The soundboard of an oud needs a shield where a long plectrum strikes through the strings, thin and light enough not to deaden the wood. With the datum at the middle of the bridge's front edge, the strings spread over 92 mm and pass 8 to 9 mm above the soundboard; the free area ahead is bounded by two oval rings, 80 x 56 mm, centred 104 mm ahead and 103 mm to each side, and by a third, 167 x 97 mm, centred 201.5 mm ahead. A shell-coloured arabesque, 122 x 77 mm overall and 0.5 mm thick with stems 2 mm wide, has to lie flush in its surface, and 300 shields a year are needed.

The shield is a black acetate oval of 167 x 100 mm, centred 58 mm ahead of the bridge. It reaches well past the strings on both sides, and its width matches the large ring beyond it. It starts 8 mm in front of the bridge and passes the small rings with about 2 mm to spare.

Thickness is a trade between wear and weight. At 1 mm the oval weighs about 17 g; 2 mm would double that on the part of the soundboard that should move. The strings still pass about 7 mm above it.

The arabesque sits in a pocket 0.5 mm deep, which leaves a 0.5 mm floor and brings both surfaces level. The pocket is 0.2 mm wider than the inlay on each side, so its stems are 2.4 mm wide and a small cutter can follow them. The whole piece is routed from sheet.

The part in FreeCAD (millimetres):

```python
"""Pickguard. The origin is the middle of its upper face, 58 mm ahead of the bridge's front edge; Y points away from the bridge, Z up to the strings."""

import FreeCAD as App
import Part
from FreeCAD import Vector

INLAY_GAP = 0.2
GUARD = (83.5, 50)
GUARD_T = 1
SHELL_T = 0.5
STEM_W = 2
STEMS = [((0, 37.5), (3, 32.5), (7, 28)), ((7, 28), (16, 26), (24, 21)), ((24, 21), (37, 22.5), (43.5, 12)),
         ((43.5, 12), (51, 9), (55.5, 3.5)), ((55.5, 3.5), (57.5, 1.2), (60, 0)), ((7, 28), (7, 24), (5, 20)),
         ((5, 20), (12, 9), (27, 0)), ((0, 4), (13, 3), (25, 8)), ((24, 21), (25, 12), (27, 0)),
         ((27, 0), (35, 4), (43, 6)), ((43.5, 12), (42.5, 9), (43, 6)), ((0, 23), (2, 21), (5, 20))]
LEAVES = [((8, 21), (16, 19.5), (21, 12), (14, 16.5)), ((31, 17), (37, 14), (36, 4), (34, 11)),
          ((43, 6), (48, 4.5), (53, 0), (47, 2)), ((3, 4), (6, 7), (5, 12), (3.5, 8))]
BUD = ((0, 23), (2, 26), (0, 30), (-2, 26))


def arabesque(width, depth):
    down = Vector(0, 0, -depth)
    flips = [(1, 1), (-1, 1), (-1, -1), (1, -1)]
    stems, leaves = ([[Vector(x * a, y * b, 0) for x, y in row] for row in rows for a, b in flips] for rows in (STEMS, LEAVES))
    leaves += [[Vector(x, y * b, 0) for x, y in BUD] for b in (1, -1)]
    parts = []
    for root, one, tip, other in leaves:
        leaf = Part.Wire([Part.Arc(root, one, tip).toShape(), Part.Arc(tip, other, root).toShape()])
        parts.append(Part.Face(leaf).extrude(down))
        stems += [(root, one, tip), (root, other, tip)]
    for start, middle, end in stems:
        stem = Part.Wire(Part.Arc(start, middle, end).toShape()).makeOffset2D(width / 2)
        parts.append(Part.Face(stem).extrude(down))
    fused = parts[0].multiFuse(parts[1:]).removeSplitter()
    face = max(fused.Faces, key=lambda f: f.CenterOfMass.z)
    wires = [wire for wire in face.Wires if Part.Face(wire).Area > 3]
    return Part.makeFace(wires, "Part::FaceMakerBullseye").extrude(down)


outline = Part.Wire(Part.Ellipse(Vector(0, 0, 0), *GUARD).toShape())
guard = Part.Face(outline).extrude(Vector(0, 0, -GUARD_T))
guard = guard.cut(arabesque(STEM_W + 2 * INLAY_GAP, SHELL_T)).removeSplitter()

result = guard
Part.show(result)
```
